Design the floor of the wet area in a benchtop tube opener: it catches spilled samples under a sliding deck and leads them to a trough. Coordinates are from the middle of the base, x along it and y to the rear. The housing's inner walls stand at x = ±285 and y = -184, lined with a 5 mm foam seal that wants 1.5 mm of squeeze. At the rear the floor passes under the housing's face at y = 36 and must end before a motor at y = 40.8. A separate lip, 3 mm wide and 3 mm high, is glued on along the floor's rear edge and keeps spills from the motor and the electronics. The trough's inside spans x = -190 to 166, and its rear wall is at y = -149. Six posts carry the floor, at (±255, -162), (±235, 14), (60, -135) and (-30, 14). A 96 x 124 x 3 mm window with corners of 4 mm radius lies flush at (-211, -78), in a frame held below at ±55, ±45 from its centre. The deck runs 7 mm above the posts. Yearly need: 300.

A flat plate is enough, because the posts carry it at six places and the deck leaves 7 mm of height. I cut it by laser from 3 mm aluminium 5052-H32 and paint it. At 3 mm it matches the glass, so the window lies flush, and 4 mm remains under the deck.

The plate is 563 mm long and 220 mm deep. Its edge stays 3.5 mm from the housing's walls, which squeezes the 5 mm seal by 1.5 mm. The rear edge ends at y = 39.5, behind the housing's face and ahead of the motor. The plate itself has no rim there, so the glued lip must be on before use; it leaves 1 mm under the deck.

In front, a notch from x = -184 to 160 opens over the trough. Its edges overhang the trough's inner walls by 2 mm at the rear and 6 mm at the ends, so drips fall inside.

The window opening has 0.3 mm of play all round. Left open, this gap would let spills creep between plate and frame into the housing, so I fill it with neutral-cure silicone sealant. A bead is laid on the frame along the opening's edge, the glass is pressed into it from above, and what rises all round through the gap is wiped off flush. A broken glass must then be cut out. Ten 4 mm holes take flush pressed studs for posts and window frame, which leaves no screw heads on top. The plate is level, so a thin film stays behind and must be wiped.

CAD program (build123d, mm):

```python
"""Well cover."""

import math
from build123d import *

CUT, ADD = Mode.SUBTRACT, Mode.ADD
STANDS = (Align.CENTER, Align.CENTER, Align.MIN)
SIDES = (-1, 1)


def tan(angle):
    return math.tan(math.radians(angle))


def four(dx, dy, x=0, y=0):
    return [(x + i * dx, y + j * dy) for i in SIDES for j in SIDES]


def level(points, z):
    return [(x, y, z) for x, y in points]


HALF_L, HALF_D, WALL, EDGE_R = 300, 190, 4.4, 10
SEAM_Z = 65
RIM_Z = 125
END_LEAN = 10
FRONT_LEAN = 1.5
FACE_Y = 36
WELL_T, WELL_GAP, TROUGH_X, TROUGH_Y = 3, 3.5, (-184, 160), -151
POSTS = [(-255, -162), (255, -162), (-235, 14), (235, 14), (60, -135), (-30, 14)]
LIP_BACK = FACE_Y + 3.5
ROW_Y = -78
TABLE_X = -116
DECK_RANGE = (-95, 185)
WINDOW = Pos(TABLE_X + DECK_RANGE[0], ROW_Y, RIM_Z - WELL_T)
WINDOW_SIZE = (96, 124)
WINDOW_STUDS = four(55, 45)
STUDS = POSTS + [(WINDOW.position.X + x, ROW_Y + y) for x, y in WINDOW_STUDS]


def patch(xs, ys, radius=0, mode=ADD):
    """A rectangle in a sketch, between these limits."""
    with Locations((sum(xs) / 2, sum(ys) / 2)):
        RectangleRounded(xs[1] - xs[0], ys[1] - ys[0], radius, mode=mode) if radius else Rectangle(xs[1] - xs[0], ys[1] - ys[0], mode=mode)


def corners(sketch, *points):
    """The sketch's corners that lie nearest to the points."""
    return [min(sketch.vertices(), key=lambda v: math.hypot(v.X - x, v.Y - y)) for x, y in points]


def disc(d, zs, at=((0, 0),), mode=ADD):
    with Locations(*level(at, zs[0])):
        Cylinder(d / 2, zs[1] - zs[0], align=STANDS, mode=mode)


def span(half, middle=0):
    return middle - half, middle + half


def end_x(z, inset=0):
    return HALF_L - inset - (z - SEAM_Z) * tan(END_LEAN)


def front_y(z, inset=0):
    return -HALF_D + inset + (z - SEAM_Z) * tan(FRONT_LEAN)


WELL_HALF = end_x(RIM_Z, WALL + WELL_GAP)

inset = WALL + WELL_GAP
front = front_y(RIM_Z, inset)
with BuildPart() as cover:
    with BuildSketch() as outline:
        patch(span(WELL_HALF), (front, LIP_BACK))
        patch(TROUGH_X, (-HALF_D, TROUGH_Y), mode=CUT)
        fillet(corners(outline, *[(x, front) for x in (*span(WELL_HALF), *TROUGH_X)]), EDGE_R - inset)
        fillet(corners(outline, *[(x, TROUGH_Y) for x in TROUGH_X]), 6)
        patch(span(WINDOW_SIZE[0] / 2 + 0.3, WINDOW.position.X), span(WINDOW_SIZE[1] / 2 + 0.3, ROW_Y), 4, CUT)  # silicone sealant fills the play
    extrude(amount=WELL_T)
    disc(4, (0, WELL_T), STUDS, CUT)  # flush studs

result = cover.part
```
